Please design the eye that joins a balancer's rod to a pin on the robot's turret. It pulls with up to 13.7 kN and swings through about 153° as the arm leans.

Datum: the pin's axis and the bearing's middle plane. The bearing is a spherical roller bearing, 45 × 85 × 28 mm. The rod is 75 mm thick, its end face lies 95 mm from the axis, and an M24 stud stands 27 mm out of it. On one side the turret's face is 32 mm from the middle plane, and a 72 mm collar round the pin stands 12 mm out from that face. The turret's round shoulder, 255 mm in radius about an axis 320 mm from the pin's, stands out past the middle plane, so the eye has 65 mm of room there from the pin's axis. On the other side an acetal ring, 104 mm across, lies at 25.2 mm and rubs on the eye to stop it rolling. Wet, salty air; 600 a year.

The shape is flat with one bore and one threaded hole, so it is flame-cut from 55 mm S355 plate, with 3 mm to spare at the foot. Both faces are then milled to 50 mm, since rolled plate may be a millimetre or more off, and the foot is milled square to them, 95 mm from the axis: a flame-cut foot would sit askew on the rod and bend the stud. Last it is bored, tapped and painted. The seat, the thread, the foot and the face under the acetal ring are masked and greased, as paint would fill the ring's play. Half of 50 mm gives the acetal ring its 0.2 mm of play.

Round the bearing the eye is 110 mm across, to back the 104 mm ring. That leaves 65 − 55 = 10 mm to the turret's shoulder. Beside the bearing two sections of about 660 mm² each carry the pull: 13.7 kN / 1,330 mm² = 10 MPa.

The seat is bored from the ring's side, 39 mm deep, down to a shoulder of 77 mm bore; a groove takes a retaining clip on the other side of the bearing. The turret's 72 mm collar enters that 77 mm bore with 2.5 mm to spare.

The sides taper to a foot 80 mm wide, a little more than the rod's 75 mm. Its M24 thread is 32 mm deep for the stud's 27 mm.

The part in FreeCAD (millimetres):

```python
"""Balancer eye."""

import math
import FreeCAD as App
import Part
from FreeCAD import Vector


def polar(radius, angle):
    return Vector(radius * math.cos(math.radians(angle)), radius * math.sin(math.radians(angle)), 0)


def both(size):
    return (-size, size)


LEAD_IN = 1
RING_PRESS = 0.04
PITCH = {24: 3}
ROD_BEARING = (45, 85, 28)
CIRCLIP = {85: (88.5, 3)}  # DIN 472: groove, thickness
BALANCER_EYE = (110, 50)
EYE_LENGTH = 95
EYE_FOOT = 72


def outline(circles):
    """A face wrapped anticlockwise round circles (x, y, radius)."""
    ways = [math.degrees(math.atan2(b[1] - a[1], b[0] - a[0]) - math.acos((a[2] - b[2]) / math.hypot(b[0] - a[0], b[1] - a[1])))
            for a, b in zip(circles, circles[1:] + circles[:1])]

    def on(c, angle):
        return Vector(c[0], c[1], 0) + polar(c[2], angle)

    edges = []
    for k, c in enumerate(circles):
        sweep = (ways[k] - ways[k - 1]) % 360
        edges.append(Part.Arc(on(c, ways[k - 1]), on(c, ways[k - 1] + sweep / 2), on(c, ways[k])).toShape())
        edges.append(Part.LineSegment(on(c, ways[k]), on(circles[(k + 1) % len(circles)], ways[k])).toShape())
    return Part.Face(Part.Wire(edges))


def eye_features(bearing, half):
    """A spherical roller bearing's seat in the middle of an eye, between a shoulder and a DIN 472 circlip"""
    _, d, width = bearing
    recess = Part.makeCylinder((d - 8) / 2, 2 * half + 0.4, Vector(0, 0, -half - 0.4))

    # A bearing's bore with a lead-in; 84.98 is the middle of 85 M7.
    r = (d - RING_PRESS / 2) / 2
    seat = Part.makeCylinder(r, half + width / 2, Vector(0, 0, -width / 2))
    lead_in = Part.makeCone(r, r + LEAD_IN, LEAD_IN, Vector(0, 0, half - LEAD_IN))

    groove_d, thickness = CIRCLIP[d]
    ring_groove = Part.makeCylinder(groove_d / 2, thickness + 0.15, Vector(0, 0, width / 2))
    return [recess, seat, lead_in, ring_groove]


def tapped(d, depth, x):
    """A tapped hole along -x from the face at x, with its pilot drill's point."""
    pitch = PITCH[d]
    pilot = round(d - pitch + 0.01, 1)
    pilot_depth = depth + 3 * pitch
    way = Vector(-1, 0, 0)
    return [Part.makeCylinder(d / 2, depth + 3, Vector(x + 3, 0, 0), way),
            Part.makeCylinder(pilot / 2, pilot_depth, Vector(x, 0, 0), way),
            Part.makeCone(pilot / 2, 0, 0.3 * pilot, Vector(x - pilot_depth, 0, 0), way)]


thickness = BALANCER_EYE[1]
start = -BALANCER_EYE[1] / 2

blank = outline([(0, 0, BALANCER_EYE[0] / 2), *((EYE_LENGTH - 4, y, 4) for y in both(EYE_FOOT / 2))])
blank.translate(Vector(0, 0, start))
part = blank.extrude(Vector(0, 0, thickness))

for tool in eye_features(ROD_BEARING, BALANCER_EYE[1] / 2) + tapped(24, 32, EYE_LENGTH):
    part = part.cut(tool)

result = part.removeSplitter()
Part.show(result)
```
